Just above the ankle, a leg frame rests against the wearer's trouser leg through a flat plastic ring. We need the cushion for that ring.

- The ring is 64 mm outside and 43 mm inside, and its face toward the leg is flat.
- A screw head with its washer, 10 mm across and 3.75 mm high, stands on that face. It is 27 mm below the ring's centre and 3 mm behind it. The leg must never feel it.
- The ankle joint, 62 mm below the centre, stands 2 mm higher than the ring's face, counting the 4 mm foam pad on the joint. The cushion has to hold the leg off it.
- A hand may push the frame against the leg with 100 N.
- The screw should stay within reach of a hex key.
- Worn for walking sessions indoors; 20 a year.

The cushion must stand well above both the screw head and the joint, even when pressed. I use 8 mm foam: 4.25 mm more than the screw head and 6 mm more than the joint.

It is a full disc and not a ring, so the leg doesn't meet the edge of the 43 mm hole, though the foam over the hole has no backing and can sag into it. At 66 mm across it overhangs the plastic by 1 mm all round, and the hard edge stays covered. Of its 3,300 mm² of face only about 1,650 mm² lies on the plastic and carries the load, so 100 N is about 61 kPa. Soft upholstery foam would go flat under that. The sheet must be closed-cell foam that takes at least 61 kPa at 25% compression: under an even load it then gives 2 mm at most, and still stands 2.25 mm above the screw head and 4 mm above the joint. But the leg is round and presses hardest along the disc's upright middle, where the screw sits, so the foam gives more there. Before the batch is cut, a sample on its ring, with the screw in, must be pressed against a leg with 100 N; if the leg feels the screw head, the foam must be firmer.

A 12 mm wide notch, round at its inner end and open at the disc's edge, clears the washer by 1 mm and leaves the screw free for a key. Foam sheet is laser cut to this outline without any tool, and the disc is glued to the ring.

The model, in FreeCAD:

```python
"""Guide pad."""

import FreeCAD as App
import Part
from FreeCAD import Vector

THICK_FOAM = 8
STUD_AT = (-3, 35)
GUIDE_Z = 62
GUIDE_PAD_D = 66
GUIDE_STUD = (STUD_AT[0], STUD_AT[1] - GUIDE_Z)


def slot(x, y, length, width, height):
    """An upright slot along y, centred on (x, y)."""
    r = width / 2
    top = y + length / 2 - r
    bottom = y - length / 2 + r
    a = Vector(x + r, bottom, 0)
    b = Vector(x + r, top, 0)
    c = Vector(x - r, top, 0)
    d = Vector(x - r, bottom, 0)
    wire = Part.Wire([
        Part.LineSegment(a, b).toShape(),
        Part.Arc(b, Vector(x, top + r, 0), c).toShape(),
        Part.LineSegment(c, d).toShape(),
        Part.Arc(d, Vector(x, bottom - r, 0), a).toShape(),
    ])
    return Part.Face(wire).extrude(Vector(0, 0, height))


pad = Part.makeCylinder(GUIDE_PAD_D / 2, THICK_FOAM)
# room for the screw's head
pad = pad.cut(slot(GUIDE_STUD[0], GUIDE_STUD[1] - 6, 24, 12, THICK_FOAM))

result = pad.removeSplitter()
Part.show(result)
```
